In a robot arm's elbow this part turns the forearm, carries its weight and lets a 4 mm cable and a 4 mm air hose through its middle. Heights count from the top face of the upper of two 25 × 37 × 7 mm ball bearings, whose inner rings a 10 mm sleeve keeps apart: the lower bearing's underside is at −24, a belt pulley with a 24 mm D-bore, its flat 11 mm from the axis, reaches from there to −36 with an M20 × 1 locknut below it, an encoder ring with a 28 mm bore lies from 2.9 to 5.9, a rubber seal for a 32 mm shaft runs at 13, and the forearm's plate rests at 43.15 with a 17 mm bore, four M4 screws on a 12 mm radius and a 3 mm dowel on the same radius, midway between two of them. The joint works in damp air at up to 5 N m of torque and 5.4 N m of bending; 96 shafts are needed each year.

A shaft with lines inside and a seal outside must be hollow and must not rust. It is turned from stainless 303, 92 mm long, with a 14 mm bore for the two 4 mm lines.

The diameters step up from below: M20 × 1 thread, 24 mm pulley seat, 25 mm bearing seat, 28 mm encoder seat and 32 mm head. Everything up to the bearings slides on from below. The locknut clamps it all against the 28 mm shoulder, which touches only the bearing's inner ring. The encoder ring stops against the head.

The pulley drives the shaft through a flat milled 11 mm from the axis. The head's wide end face has room for the four M4 threads and the dowel hole.

Stress is low: at the bearing, 5,400 N mm over a modulus of 1,380 mm³ is 4 MPa. The lines and the bought bearing set the size, not strength.

CAD program (CadQuery, mm):

```python
"""Elbow shaft. The upper bearing's top face, from which the brief counts heights, lies at z = 115."""

import cadquery as cq

THICK = 6.35
PITCH = {4: 0.7}
SLIP = 0.01
LEAD_IN = 0.5
LINK2_SEAM = 182
TUBE = 35
ELBOW_DOWEL = (3, 10)
MAGNET_T = 3
MAGNET_GAP = 2.9
ELBOW_MAGNET_SEAT = 28
ELBOW_BEARINGS, ELBOW_TOP = (91, 108), 115
ELBOW_HUB_R = 12
ELBOW_FLAT = (11, 79, 91)
PLATE2_TOP = LINK2_SEAM - TUBE / 2
PLATE2_Z = PLATE2_TOP - THICK


def contour(steps, inside=False, lead_in=LEAD_IN):
    """Radius and z along a row of turned steps (diameter, from, to), with every free edge chamfered."""
    sign, points = -1 if inside else 1, []
    for k, (d, start, end) in enumerate(steps):
        for z, way, neighbour in ((start, 1, steps[k - 1] if k else None), (end, -1, steps[k + 1] if k + 1 < len(steps) else None)):
            rise = sign * (d - neighbour[0]) / 2 if neighbour else 2 * lead_in
            c = min(lead_in, rise / 2)
            points += [(d / 2 - sign * c, z), (d / 2, z + way * c)][::way] if c > 0.1 else [(d / 2, z)]
    return points


def turned_piece(outside, inside):
    profile = contour(outside) + contour(inside, True)[::-1]
    return cq.Workplane("XZ").polyline(profile).close().revolve(360, (0, 0, 0), (0, 1, 0))


def tapped_holes(d, depth):
    """Blind threads around the hub, each with its core hole running on below."""
    hub = cq.Workplane("XY", origin=(0, 0, PLATE2_Z)).polarArray(ELBOW_HUB_R, 45, 360, 4)
    threads = hub.circle(d / 2).extrude(-depth)
    cores = hub.circle((d - PITCH[d]) / 2).extrude(-(depth + 3 * PITCH[d]), combine=False)
    return threads.union(cores)


def dowel_hole(dowel, at):
    """Tight and blind."""
    d, length = dowel
    depth = length / 2 + 1
    drilled = depth + 0.5
    tip = drilled + 0.25 * d
    return (
        cq.Workplane("XZ", origin=at)
        .polyline([
            (0, 0), (d / 2, 0), (d / 2, -depth), (d / 2 - 0.1, -depth),
            (d / 2 - 0.1, -drilled), (0.2, -tip), (0, -tip),
        ])
        .close()
        .revolve(360, (0, 0, 0), (0, 1, 0))
    )


low, high = ELBOW_BEARINGS
collar = ELBOW_TOP + MAGNET_GAP + MAGNET_T
ELBOW_SHAFT = (
    [
        (20, 72.5, 77.5),
        (18.4, 77.5, ELBOW_FLAT[1] + 0.5),
        (23.98, ELBOW_FLAT[1] + 0.5, low + 0.5),
        (25 - SLIP, low + 0.5, ELBOW_TOP),
        (ELBOW_MAGNET_SEAT, ELBOW_TOP, collar),
        (32, collar, PLATE2_Z),
        (16.96, PLATE2_Z, PLATE2_TOP),
    ],
    [(14, 72.5, PLATE2_TOP)],
)


def make_elbow_shaft():
    flat, start, end = ELBOW_FLAT
    flat_cut = cq.Workplane("XY", origin=(flat, -20, start)).box(20 - flat, 40, end + 0.5 - start, centered=False)
    return (
        turned_piece(*ELBOW_SHAFT)
        .cut(tapped_holes(4, 10))
        .cut(dowel_hole(ELBOW_DOWEL, (-ELBOW_HUB_R, 0, PLATE2_Z)))
        .cut(flat_cut)
    )


result = make_elbow_shaft()
```
